Inside a busbar trunking housing this piece fills the space between the right web and a stack of film-insulated bars, spreads the housing's clamping force over the stack and leads heat out to the housing. On the stack's face lies an aluminium shim, as long as this piece and 0.61 mm thick in the model; it is chosen from 0.3 to 1.21 mm for each section, to take up what bars, film and extrusions stray. From the shim's outer face, two jaws bear 25.5 mm away, along its top and bottom, from 42 above and below mid-height outward; decks limit the height to 49 below and 50 above. The jaws press with about 30 N/mm each, and 50 beside a screw; the bars are 95 high, the film on them is 1000 long and must not meet a sharp end, and 1,200 pieces are needed a year.

The force arrives at the edges but is wanted evenly over the face. A solid filler would do it at about 6.6 kg. An extruded truss in 6063-T6 does it at about 2.4 kg and still conducts heat.

Two legs, 3 mm thick, run from toes at the jaws to points 26 mm above and below the middle. That is close to the quarter points of a 95 mm bar, so each leg stands near the centre of the half that it loads. Haunches 42 mm high spread the force into the 3 mm back. A 2.5 mm chord ties the toes together against the legs' outward thrust, and sits 1 mm back so that only the toes touch the jaws.

The length is sawn to 980 mm, which leaves 10 mm of film beyond each end. The film thus passes under both ends with only the shim between. The shim ends flush with the piece, so it is the shim's end edges that the film meets. Cut square, they can carry a burr of a tenth of the sheet, 0.12 mm on the thickest, which would press into 0.5 mm of film. The shim's designer is therefore asked to have its end edges toward the film deburred and rounded by at least 0.1 mm, for which even the 0.3 mm shim has room. This piece is deburred at both ends after sawing, before the two are joined, so that no burr holds the shim off or dents a thin one into the film. Its own end edges can stay square, since the shim keeps them at least 0.3 mm from the film. The piece stays bare, since a coating would hinder heat and earthing at the toes.

The model, in FreeCAD:

```python
"""Pressure profile."""

import math

import FreeCAD as App
import Part
from FreeCAD import Vector

WIDTH = 132
WALL = 3
RECESS = 17
WEB_OUT = WIDTH / 2 - RECESS
DIE_R = 0.5  # corners of the extrusions
BAR_COUNT = 5
BAR_H = 95
BAR_T = 4.76  # half-hard stock strip, 3/16 inch
WRAP_T = 0.5  # two layers of polyester film with their adhesive
WRAP_H = BAR_H + 2 * WRAP_T
WRAP_W = BAR_T + 2 * WRAP_T
STACK_PITCH = WRAP_W
STACK_HALF = BAR_COUNT * STACK_PITCH / 2
STACK_L = 1000  # the lined length
LINER_T = WRAP_T
LINER_X = STACK_HALF + LINER_T
CORE_HALF = WRAP_H / 2 + 2 * LINER_T
SHIM_T = 0.61  # chosen for each section from 0.3 to 1.21: it takes up what bars, film and extrusions stray
PRESS_X = LINER_X + SHIM_T
PRESS_L = STACK_L - 20  # the liners run past the sawn ends, which are deburred
LEG_W, LEG_Z = 4, 26  # where a leg stands on its haunch
HAUNCH_T, HAUNCH_H = 8, 42
TOE_Z, TOE_H, TOE_OUT = 46.5, 4, 1
CHORD_T = 2.5
CELL_R = 1.5
JAW_T = 8
JAW_X = WEB_OUT - JAW_T


def prism(half, radius):
    """The upper half of an outline, mirrored, rounded at its corners and extruded."""
    outline = half + [(x, -z) for x, z in reversed(half)]
    points = [Vector(x, -PRESS_L / 2, z) for x, z in outline]
    corners = []
    for i, p in enumerate(points):
        a = (points[i - 1] - p).normalize()
        b = (points[(i + 1) % len(points)] - p).normalize()
        half_angle = a.getAngle(b) / 2
        setback = radius / math.tan(half_angle)
        middle = (a + b).normalize() * (radius / math.sin(half_angle) - radius)
        corners.append((p + a * setback, p + middle, p + b * setback))

    edges = []
    for i, (start, middle, end) in enumerate(corners):
        edges.append(Part.Arc(start, middle, end).toShape())
        following = corners[(i + 1) % len(corners)][0]
        if (following - end).Length > 1e-6:  # the arcs under the toe meet without a flat
            edges.append(Part.LineSegment(end, following).toShape())
    return Part.Face(Part.Wire(edges)).extrude(Vector(0, PRESS_L, 0))


deep = JAW_X - PRESS_X
chord_out = deep - TOE_OUT
chord_in = chord_out - CHORD_T

# where the leg meets the chord and the upper flank of the haunch
leg_slope = (TOE_Z - LEG_Z) / (deep - HAUNCH_T)
chord_z = LEG_Z + (chord_in - HAUNCH_T) * leg_slope
flank = (HAUNCH_T - WALL) / (HAUNCH_H / 2)
notch = LEG_W / (flank + 1 / leg_slope)

outside = prism(
    [
        (chord_out, TOE_Z - TOE_H / 2),
        (deep, TOE_Z - TOE_H / 2),
        (deep, TOE_Z + TOE_H / 2),
        (deep - LEG_W, TOE_Z + TOE_H / 2),
        (deep - LEG_W, TOE_Z),
        (HAUNCH_T - notch * flank, LEG_Z + notch),
        (WALL, LEG_Z + HAUNCH_H / 2),
        (WALL, CORE_HALF),
        (0, CORE_HALF),
    ],
    DIE_R,
)
cell = prism(
    [
        (chord_in, chord_z),
        (HAUNCH_T, LEG_Z),
        (WALL, LEG_Z - HAUNCH_H / 2),
    ],
    CELL_R,
)

result = outside.cut(cell)
Part.show(result)
```
